We want an insert that gives a door handle its click positions and its padlock strength. It lies in the front of a moulded plastic base, 90 diameter, whose recess will be shaped to suit; the base's fixing screws at 34 mm radius limit the room to about 29 mm radius.

From the handle's axis, x right, y up:
- a 19 mm shaft turns through the middle
- a sprung 6 mm ball in the lever, 35 N, runs on the insert at 14.5 radius. It must click in straight down (ON), at 63 degrees anticlockwise from there (door) and at 90 (OFF), holding about 0.5 N m
- at OFF a 5 mm steel pin drops about 5 mm from the lever at x -14.5, y 0 and must lock it.

Worst case, 250 N at 150 mm on the padlocked lever. Indoors, 600 a year.

Forcing the padlocked lever puts 37.5 N m on a pin at 14.5 mm, or 2.6 kN. Plastic would tear, so this is steel, 3.04 mm thick. The pin bears on it at 2,600 / (5 × 3.04) = 170 MPa and passes right through.

The plate is laser cut. The ball rests on the edge of 4.2 holes, where the contact slopes at about 44 degrees. With 35 N that gives 34 N sideways, or 0.5 N m. Such edges would soon roll over in soft steel, so the plate is case-hardened, then zinc plated and baked.

The disc is 40 across with a 19.4 bore and a 5.3 pin hole. Four half-round notches of 7 mm in the rim key it to the base and spread the torque. They lie at 31, 106, 211 and 301 degrees (anticlockwise from x), so each falls between the holes, with about 4.5 mm of steel or more between notch and hole.

The notches are alike, and 90 degrees apart they would let the plate drop into the base turned or upside down as well. A quarter turn clockwise puts the pin hole at x 0, y 14.5, where the lever's pin stands at ON: the lever could then be locked at ON, and not at OFF. So the second notch lies at 106 degrees, 15 short of its even place, and the base's recess needs its keys at the same four angles. The plate then fits one way only: any other way, some key stands at least 2.6 mm off its notch.

The model, in build123d:

```python
"""Lock plate. Keyed into the base under the lever; takes the detent's ball, and the lock pin at OFF"""

import math
from build123d import *

PLATE = 3.04
HANDLE_TURN = 90
DOOR_FREE = 63  # a pull on the door at OFF eases the handle back toward this detent, unless it is padlocked
LOCK_Y = 14.5
LOCK_D = 5
LOCK_PLATE_D = 40
LOCK_KEY_D = 7
LOCK_KEY_ANGLES = (31, 106, 211, 301)  # uneven, so that the plate fits the base one way only
DETENT_HOLE = 4.2
DETENTS = (0, DOOR_FREE, HANDLE_TURN)
COUPLING_D = 19
ADD, CUT = Mode.ADD, Mode.SUBTRACT
X, Y, Z = Vector(1, 0, 0), Vector(0, 1, 0), Vector(0, 0, 1)


def across(axis, at):
    """The sketch plane square to an axis; its coordinates are (y, z), (x, z) or (x, y)."""
    return {"X": Plane.YZ.offset(at), "Y": Plane.XZ.offset(-at), "Z": Plane.XY.offset(at)}[axis]


def push(sketch, axis, start, end, mode=ADD, taper=0):
    """Extrudes a sketch from start to end; a positive taper narrows it on the way."""
    way = {"X": X, "Y": Y, "Z": Z}[axis] * math.copysign(1, end - start)
    extrude([f if f.normal_at().dot(way) > 0 else -f for f in sketch.faces()], abs(end - start), dir=way, taper=taper, mode=mode)


def rounds(points, d, start, end, axis="Z", mode=ADD, taper=0):
    with BuildSketch(across(axis, start)) as circles:
        with Locations(*points):
            Circle(d / 2)
    push(circles.sketch, axis, start, end, mode, taper)


def holes(points, d, start, end, axis="Z", taper=0):
    rounds(points, d, start, end, axis, CUT, taper)


O = [(0, 0)]


def lock_plate_outline(z, play=0):
    with BuildSketch(across("Z", z)) as shape:
        Circle(LOCK_PLATE_D / 2 + play)
        with Locations(*[(LOCK_PLATE_D / 2 * math.cos(math.radians(a)), LOCK_PLATE_D / 2 * math.sin(math.radians(a))) for a in LOCK_KEY_ANGLES]):
            Circle(LOCK_KEY_D / 2 - play, mode=CUT)
    return shape.sketch


with BuildPart() as plate:
    push(lock_plate_outline(0), "Z", 0, PLATE)
    holes(O, COUPLING_D + 0.4, 0, PLATE)
    holes([(-LOCK_Y, 0)], LOCK_D + 0.3, 0, PLATE)
    holes([(LOCK_Y * math.sin(math.radians(a)), -LOCK_Y * math.cos(math.radians(a))) for a in DETENTS], DETENT_HOLE, 0, PLATE)

result = plate.part
```
